Under a motor drive's circuit board, which carries up to 390 V, lies the flat floor of an earthed aluminium casting; this part keeps loose strands and solder drops from bridging the two. The floor spans radius 20 to 52 mm round a central tube, 10.8 mm below the board, and reaches about 85 °C. From the tube's axis, two heat-sink pedestals must stay bare: 51 x 21 mm centred at (0, -33) and 18 x 23 mm at (-26.5, 27). Five 5 mm holes at radius 39.7 mm, at -38.5, -21.5, -8.5, 8.5 and 21.5°, take grommets with 8 mm heads that seat on this part. We need 20,000 a year.

Insulation with no load on it can be thin: 0.25 mm polyester film withstands several kilovolts and tolerates 85 °C. It is self-adhesive, so it needs no fixings through the floor, and a steel-rule die cuts the whole outline in one stroke.

The blank is 103 mm across with a 41 mm centre hole, which clears the fillet at the tube's foot. The pedestal openings are not closed windows. Round the larger pedestal, closed edges would leave slivers of 1 to 2 mm towards the tube and at the outer corners, and these would tear or curl. That opening therefore runs into the centre hole and out through the rim. The smaller one is open at the rim only, so a web of about 3.4 mm beside the tube keeps the liner's main piece whole.

Plain openings, as wide as the pedestals all the way, would bare too much. Floor would lie open for up to 9 mm outside the larger pedestal and 6 mm on its tube side, right under the live leads of the power module mounted there, and for about 10 mm outside the smaller one; a strand or solder drop could bridge there. The larger opening therefore starts at y = -22 and meets the centre hole only through a slot 16 mm wide. The smaller one ends at y = 39 wherever x is above -30. The same die also cuts a separate strip, 42 mm long and 7.5 mm deep, for the floor from y = -44 to the rim. The film then leaves bare only edges too narrow for it, up to about 4 mm wide. In the slot, though, such an edge lies right under six of the live leads, and at each end of the strip right beside one, so a strand or solder drop could still bridge there. Neutral-cure silicone, kept below the pedestal's top, therefore covers the floor in these three places before the module is mounted.

Five 5.6 mm holes leave 0.3 mm round the floor's holes for placing errors, and each 8 mm grommet head still covers its edge.

CAD program (OpenSCAD, mm):

```openscad
// Liner.

$fn = 192;

STACK_BORE = 36;
PIN_R = 39.7;
GROMMET_D = 5;
PHASE_ANGLES = [-38.5, -21.5, -8.5];  // of grommet holes, as are the next two
PROTECTOR_ANGLES = [8.5, 21.5];
FLOOR_R = 53;
MODULE_AT = [0, -33];
SINK_SIZE = [50, 20];
LINER_T = 0.25;
RECTIFIER_AT = [-26.5, 27];
RECTIFIER_SINK = [17, 22];
SLOT_W = 16;  // from the larger opening to the centre hole
STRIP_L = 42;
RIM_OPENING_W = 6;  // where the smaller opening runs out through the rim

module rounded_rectangle(size, r) {
    offset(r = r)
        square([size[0] - 2 * r, size[1] - 2 * r], center = true);
}

// Separate strip outside the larger pedestal; silicone covers the floor at its ends
linear_extrude(height = LINER_T)
    intersection() {
        circle(r = FLOOR_R - 1.5);
        translate([-STRIP_L / 2, -FLOOR_R])
            square([STRIP_L, FLOOR_R + MODULE_AT[1] - SINK_SIZE[1] / 2 - 1]);
    }

linear_extrude(height = LINER_T)
    difference() {
        circle(r = FLOOR_R - 1.5);
        circle(r = STACK_BORE / 2 + 2.5);
        translate(MODULE_AT + [0, -10])
            rounded_rectangle(SINK_SIZE + [2, 22], 3);
        translate([-SLOT_W / 2, MODULE_AT[1]])  // silicone covers the floor in this slot
            square([SLOT_W, -MODULE_AT[1]]);
        translate(RECTIFIER_AT)
            rounded_rectangle(RECTIFIER_SINK + [2, 2], 3);
        translate(RECTIFIER_AT - [RECTIFIER_SINK[0] / 2 + 1, 0])
            square([RIM_OPENING_W, RECTIFIER_SINK[1]]);
        for (a = concat(PHASE_ANGLES, PROTECTOR_ANGLES))
            rotate(a)
                translate([PIN_R, 0])
                    circle(r = GROMMET_D / 2 + 0.3);
    }
```
